A robot's sloped front holds a touch screen, two speakers and a round camera behind a 4 mm plastic sheet. One piece should frame and carry them. Datum: mid-line, 1.2 below the sheet's lower edge, in the plane of its outer face; v up the slope, depth inward.

- Sheet openings: 356 × 230 centred at v 211, with corner radii of 3 below and 15 above; 63 round at v 52; speaker slots within 57 circles at (±108, 52).
- Screen 330 × 204 × 22, 1.4 kg, its face 12 deep. A bracket screwed to its back is held by 3.5 mm thread-forming screws at (±183, 166) and (±183, 256), its front face 34 deep.
- Speakers seat 14 deep, with 3.5 mm screws 36 to each side of their centres.
- The camera's face, 50 across, shows 10 deep; its flange is bonded to a seat 14 deep.
- Fingers press the screen; cleaning cloths are wet.
- Yearly need: 10.

Recess, camera well, speaker seats and screw posts all sit at different depths, which suits a single print in PA12 nylon, painted. At ten a year it saves a mould and several small brackets.

A 3 mm flange of 382 × 318 is bonded behind the sheet. The raised frame fills the opening with 0.3 mm to spare on each side, which hides the cut edge.

The recess narrows from 353 × 227 at the surface to 320 × 194. There a lip 2 mm thick laps the screen's face by 5 on each side, so the screen is held between lip and bracket. The camera well is a cone from 60 down to 50.

Four 11 mm posts reach back to a depth of 34, level with the screen's back, so the bracket lies flat. Their pilot holes are 14 deep. The speakers fit over 57 mm holes, with 11 mm bosses for their screws.

Dry joints round screen and speakers would let in water from the cloths, for the slope leads drops into them. At assembly both are sealed with neutral-cure silicone: a 3 mm bead round the screen's edge, in the corner behind the lip, before the bracket goes on, and a 1.5 mm bead under each speaker's rim, which laps its hole by only 2.5, so that none squeezes out onto the cone. Drops that come through the slots then stand against the speakers, so plastic cones, not paper, are asked of the designer who chooses them.

The model, in FreeCAD:

```python
"""Screen bezel."""

import FreeCAD as App
import Part
from FreeCAD import Vector

HOOD_WALL = 4
WALL = 3
BOND = 0.1
SCREEN_V = 211
RECESS = (356, 230)
SCREEN = (330, 204, 22)
SCREEN_DEPTH = 12
RECESS_R = (3, 15)
INSERT_GAP = 0.3
INSERT_RIM = 1.5
SPEAKER_U = 108
SPEAKER_V = 52
GRILLE = (57, 7, 4)
EYE_WELL = (63, 50, 10)


def corners(width, height, x=0, y=0):
    return [(x + u * width / 2, y + v * height / 2) for u, v in ((-1, -1), (1, -1), (1, 1), (-1, 1))]


def both(points):
    return [(side * x, y) for x, y in points for side in (-1, 1)]


def pad(width, height, radius, z0, z1, at=(0, 0)):
    """A rectangle with round corners, extruded."""
    box = Part.makeBox(width, height, z1 - z0, Vector(at[0] - width / 2, at[1] - height / 2, z0))
    upright = [e for e in box.Edges if e.BoundBox.ZLength > (z1 - z0) / 2]
    return box.makeFillet(radius, upright)


def cylinders(points, d, z0, z1):
    return [Part.makeCylinder(d / 2, z1 - z0, Vector(x, y, z0)) for x, y in points]


def recess_outline(width, height, radii, z=0):
    """The screen's recess, with one radius for its lower corners and one for its upper."""
    lower, upper = radii
    arcs = []
    for (x, y), r, (u, v), start in zip(
        corners(width, height, 0, SCREEN_V),
        (lower, lower, upper, upper),
        ((1, 1), (-1, 1), (-1, -1), (1, -1)),
        (180, 270, 0, 90),
    ):
        arcs.append(Part.makeCircle(r, Vector(x + u * r, y + v * r, z), Vector(0, 0, 1), start, start + 90))
    edges = []
    for a, b in zip(arcs, arcs[1:] + arcs[:1]):
        edges += [a, Part.makeLine(a.valueAt(a.LastParameter), b.valueAt(b.FirstParameter))]
    return Part.Wire(edges)


def recess_edge(inset=0):
    return recess_outline(RECESS[0] - 2 * inset, RECESS[1] - 2 * inset, [radius - inset for radius in RECESS_R])


BRACKET_HOLES, SPEAKER_EARS = corners(366, 90, 0, SCREEN_V), both([(SPEAKER_U - 36, SPEAKER_V), (SPEAKER_U + 36, SPEAKER_V)])
SCREEN_BACK, SPEAKER_SEAT = -SCREEN_DEPTH - SCREEN[2], -14


def make_bezel():
    """The screen's recess and the camera's well; behind the sheet it also carries the speakers. Silicone seals screen and speakers to it. The origin is the datum: y is v, and z points outward, so depths are negative."""
    (mouth, floor, depth), eye, speakers = EYE_WELL, (0, SPEAKER_V), both([(SPEAKER_U, SPEAKER_V)])

    bezel = Part.Face(recess_edge(INSERT_GAP)).extrude(Vector(0, 0, -SCREEN_DEPTH))
    bezel = bezel.multiFuse([
        pad(382, 318, 10, -HOOD_WALL - WALL, -HOOD_WALL - BOND / 2, (0, 174)),
        *cylinders(BRACKET_HOLES, 11, SCREEN_BACK, -HOOD_WALL - 1),
        *cylinders([*speakers, eye], 66, SPEAKER_SEAT, -HOOD_WALL - 1),
        *cylinders([eye], mouth - 2 * INSERT_GAP, -HOOD_WALL - 1, 0),
        *cylinders(SPEAKER_EARS, 11, SPEAKER_SEAT, -HOOD_WALL - 1),
    ]).removeSplitter()

    opening = recess_outline(SCREEN[0] - 10, SCREEN[1] - 10, (1, 1.5), 2 - SCREEN_DEPTH)
    bezel = bezel.cut(Part.makeLoft([opening, recess_edge(INSERT_RIM)], True, False))
    bezel = bezel.cut(Part.Face(opening).extrude(Vector(0, 0, -3)))

    well = Part.makeCone(floor / 2, mouth / 2 - INSERT_RIM, depth, Vector(*eye, -depth))
    bezel = bezel.cut(well)
    bezel = bezel.cut([
        *cylinders([eye], floor, SPEAKER_SEAT, -depth),
        *cylinders(speakers, GRILLE[0], SPEAKER_SEAT - 1, 0),
        # Pilot holes for screws that form their own thread.
        *cylinders(BRACKET_HOLES, 0.78 * 3.5, SCREEN_BACK - 1, SCREEN_BACK + 14),
        *cylinders(SPEAKER_EARS, 0.78 * 3.5, SPEAKER_SEAT - 1, 0),
    ])
    return bezel.removeSplitter()


result = make_bezel()
Part.show(result)
```
